Two bending joints of a robot thumb are driven from one side only. On the other side the link's cheek turns on a fixed pin, which is the part wanted here.

Distances are along the joint's axis from the case's outer face, in millimetres.

- Case wall: aluminium, from −2 to 0, with a reamed hole of 2.97. The pin must not reach inside beyond −2.
- Cheek: from 0.25 to 2.25, with an acetal bush whose bore is about 3.05 once fitted.
- The pin stands out of the cheek by 1 to 1.5, and takes an M1.6 x 4 cap screw in its outer end.
- Load: 120 N across the pin at 1.15, from a knock on the thumb's tip.
- The cheek swings through about 105 degrees. No lubricant at this point; hands touch it.
- 200 a year.

The wall's hole and the bush settle the diameter: 3 mm is 0.03 tight in the aluminium and leaves about 0.05 mm of play in the acetal. The length is 5.5 mm, which fills the 2 mm wall and stands 1.25 mm out of the cheek.

A standard 3 mm dowel has no thread, so I turn the pin from 303 stainless. It cuts and taps freely, and it stays clean where hands touch it and where a dry plastic bush runs on it.

The M1.6 hole goes right through. That is simpler than a blind thread in so short a piece, and either end can face out. It costs some strength. With 120 N acting 1.15 mm from the wall, the bending moment is 138 N mm. A 3 mm pin with a 1.6 mm hole has a section modulus of 2.44 mm³, so the stress is 57 MPa, which is low for this steel.

Both ends have a 0.3 mm chamfer, to start the press and to let the bush slide on.

CAD program (build123d, mm):

```python
"""Thumb idler pin. Stands out of the cheek, and takes a socket screw in its outer end.

z = 0 is that outer end, 3.5 mm out from the case's outer face; z runs into the case.
"""

from build123d import *

SMALL = 1.6
IDLER_PIN = 3
THUMB_IDLER_L = 5.5


def discs(d, *centres):
    with BuildSketch() as sketch:
        with Locations(*(centres or [(0, 0)])):
            Circle(d / 2)
    return sketch.sketch


def pad(sketch, z0, z1, mode=Mode.ADD, plane=Plane.XY):
    """The arguments of an extrusion between two heights."""
    return dict(to_extrude=plane.offset(z0) * sketch, amount=z1 - z0, dir=plane.z_dir, mode=mode)


def make_pin(d, length):
    with BuildPart() as pin:
        extrude(**pad(discs(d), 0, length))
        chamfer(pin.edges().filter_by(GeomType.CIRCLE), d / 10)
    return pin.part


with BuildPart() as pin:
    add(make_pin(IDLER_PIN, THUMB_IDLER_L))
    Hole(SMALL / 2)

result = pin.part
```
